One design has to hold four different optics on a laser bench: two tilting mirror plates, a pointer and a beam expander. Datum: bench deck under the beam, at the stand's mounting face; x across, y along the beam, z up.

1. The beam runs at z = 60.
2. The deck has raised tracks whose facing edges lie at x = ±45, and M5 threads at x = ±32, y = 29.
3. Pointer and expander have barrels of 29.95 mm, to be locked from above, since the cover lifts off upward.
4. Mirror plates rest on a 6 mm ball at (-22, -22) from the beam. Adjusters of M6 × 0.5 act at (22, -22) and (-22, 22), and M4 screws pull at (0, -21) and (-21, 0).
5. The cover leaves 118 mm of height.
6. Stray laser light, of 1064 nm, must not be reflected.
7. 480 a year.

Making one part for four jobs means that every hole pattern goes into the same upright. It is milled from aluminium 6061-T6 as an L: an upright 92 mm high and 12 thick, and a foot 10 mm thick that reaches 40 mm along the beam. Black anodising cuts stray reflections only if its black absorbs at 1064 nm. The usual organic dye looks black but lets that light through to the aluminium, which reflects much of it. The order must therefore ask for anodising coloured black with metal salts, not with organic dye.

The width is 89.94 mm, so the stand slips between the tracks with 0.03 mm at each side. The tracks set its direction, and two M5 screws hold it down.

A 30 mm bore at beam height takes the barrels. An M5 thread runs from the top edge down into that bore, so a set screw locks a barrel from above.

For mirrors, the ball sits on the rim of a 4 mm hole. The two adjusters are each 44 mm from it, one across and one up. A turn of 0.5 mm therefore tilts the mirror by 11 mrad about one axis at a time. Two clearance holes pass the pull screws.

The model, in FreeCAD:

```python
"""Optic stand."""

import FreeCAD as App
import Part
from FreeCAD import Vector

Y = Vector(0, 1, 0)
Z = Vector(0, 0, 1)


def at_z(z, pattern):
    return [Vector(x, y, z) for x, y in pattern]


CLEAR = {3: 3.4, 4: 4.5, 5: 5.5, 6: 6.6, 8: 9, 10: 11, 12: 13.5}
LEAD_IN = 0.5
BEAM = 60
TRACK, STAND_THICK, STAND_FEET, FOOT_THICK = 45, 12, [(-32, 29), (32, 29)], 10  # all optics
STAND_HALF = TRACK - 0.03  # a slip fit between the milled tracks
TILT_BALL = (-22, -22)
TILT_ADJUSTERS = [(22, -22), (-22, 22)]
TILT_PULLS = [(0, -21), (-21, 0)]


def drill(shape, points, way, d, depth):
    return shape.cut([Part.makeCylinder(d / 2, depth, p, way) for p in points])


def tap(shape, points, way, m, depth):
    """A thread at its major diameter."""
    return drill(shape, points, way, m, depth)


def lead_in(shape, points, way, d):
    return shape.cut([Part.makeCone(d / 2 + LEAD_IN, d / 2, LEAD_IN, p, way) for p in points])


def seat_bore(shape, points, way, d, depth):
    shape = drill(shape, points, way, d, depth)
    return lead_in(shape, points, way, d)


def about_beam(y, pattern):
    return [Vector(x, y, BEAM + z) for x, z in pattern]


stand = Part.makeBox(2 * STAND_HALF, STAND_THICK, 92, Vector(-STAND_HALF, 0, 0))
foot = Part.makeBox(2 * STAND_HALF, 40 - STAND_THICK, FOOT_THICK, Vector(-STAND_HALF, STAND_THICK, 0))
stand = stand.fuse(foot).removeSplitter()
stand = seat_bore(stand, [Vector(0, 0, BEAM)], Y, 30, STAND_THICK)
stand = tap(stand, about_beam(0, TILT_ADJUSTERS), Y, 6, STAND_THICK)
stand = drill(stand, about_beam(0, TILT_PULLS), Y, CLEAR[4], STAND_THICK)
stand = drill(stand, about_beam(0, [TILT_BALL]), Y, 4, STAND_THICK)
stand = tap(stand, [Vector(0, STAND_THICK / 2, 92)], -Z, 5, 32)
stand = drill(stand, at_z(0, STAND_FEET), Z, CLEAR[5], FOOT_THICK)

result = stand
Part.show(result)
```
